Design the link between a small motor and the gear pump that hangs beneath it. Both shafts are vertical and nominally in line; allow 0.1 mm of offset.

Heights count from the top end of the pump shaft.
- Pump shaft: 5.97 mm diameter, with a 2 mm cross hole at -7 mm.
- Motor shaft: 5.9 mm diameter, its end at +2 mm, with a 2 mm cross pin, 10 mm long, at +7 mm.
- The motor's bearing hub begins at +20 mm. Around the shafts there is 40 mm of free diameter.

The link travels with the pump. At assembly the pump is pushed up from below, where nobody can see the motor's pin or turn it by hand, and the two must find each other. Later they must part just as simply.

Torque is 0.08 N m at 1,350 rpm, one way, with frequent starts and oil splash. We need 4,000 a year.

Blind joining settles the form: a sleeve pinned to the pump shaft, with an open slot upward for the motor's pin. It is turned, drilled and slotted from free-cutting steel bar.

The sleeve is 10 mm across and 28 mm long. Its 6.2 mm bore leaves 0.15 mm all round the motor shaft, which takes the offset. A 2 mm hole 6 mm from the lower end takes a spring pin through the pump shaft.

The slot is 2.2 mm wide for the 2 mm pin and 12 mm deep. The pin rests 3 mm clear of its floor, so no end load passes between the shafts. A 90 degree vee, 10.5 mm wide, opens the top right out through the rim, which takes 0.25 mm off the sleeve's length. A pin that arrives crooked slides down its flanks and turns into the slot, unless it lies nearly square across the vee. A 9.5 mm vee would leave 0.25 mm flats at the rim, and a pin within 18 degrees of square would land on them and stay there; this one leaves no flat. Friction can still hold a pin within about 10 degrees of square: lower the pump, turn the sleeve a quarter turn by hand and push up again.

The walls are 1.9 mm thick. At 4 mm radius, 0.08 N m puts 10 N on each side of the pin, under 3 MPa of bearing pressure, so the sleeve stays unhardened.

CAD program (build123d, mm):

```python
"""Coupling. z = 0 is its lower end, 13 mm below the top end of the pump shaft."""

from build123d import *

DOWN = (Align.CENTER, Align.CENTER, Align.MAX)
PIN_D = 2
COUPLING_D = 10
COUPLING_BORE = 6.2
COUPLING_L = 28
COUPLING_PIN = 6
COUPLING_SLOT = 12
COUPLING_GAP = 2.2
COUPLING_MOUTH = 10.5  # wider than the sleeve, so that no flat at the rim can hold the pin


def turned(*points):
    """A solid of revolution about z from (radius, height) corners."""
    with BuildPart() as solid:
        with BuildSketch(Plane.XZ):
            Polygon(*points, align=None)
        revolve(axis=Axis.Z)
    return solid.part


def tube(outside, inside, length):
    return turned((inside / 2, 0), (outside / 2, 0), (outside / 2, length), (inside / 2, length))


with BuildPart() as coupling:
    add(tube(COUPLING_D, COUPLING_BORE, COUPLING_L))
    with Locations((0, 0, COUPLING_L)):
        Box(COUPLING_D, COUPLING_GAP, COUPLING_SLOT, align=DOWN, mode=Mode.SUBTRACT)
    with BuildSketch(Plane.YZ):
        Polygon((-COUPLING_MOUTH / 2, COUPLING_L), (0, COUPLING_L - COUPLING_MOUTH / 2), (COUPLING_MOUTH / 2, COUPLING_L), align=None)
    extrude(amount=COUPLING_D, both=True, mode=Mode.SUBTRACT)
    with Locations((0, 0, COUPLING_PIN)):
        Cylinder(PIN_D / 2, COUPLING_D, rotation=(90, 0, 0), mode=Mode.SUBTRACT)

result = coupling.part
```
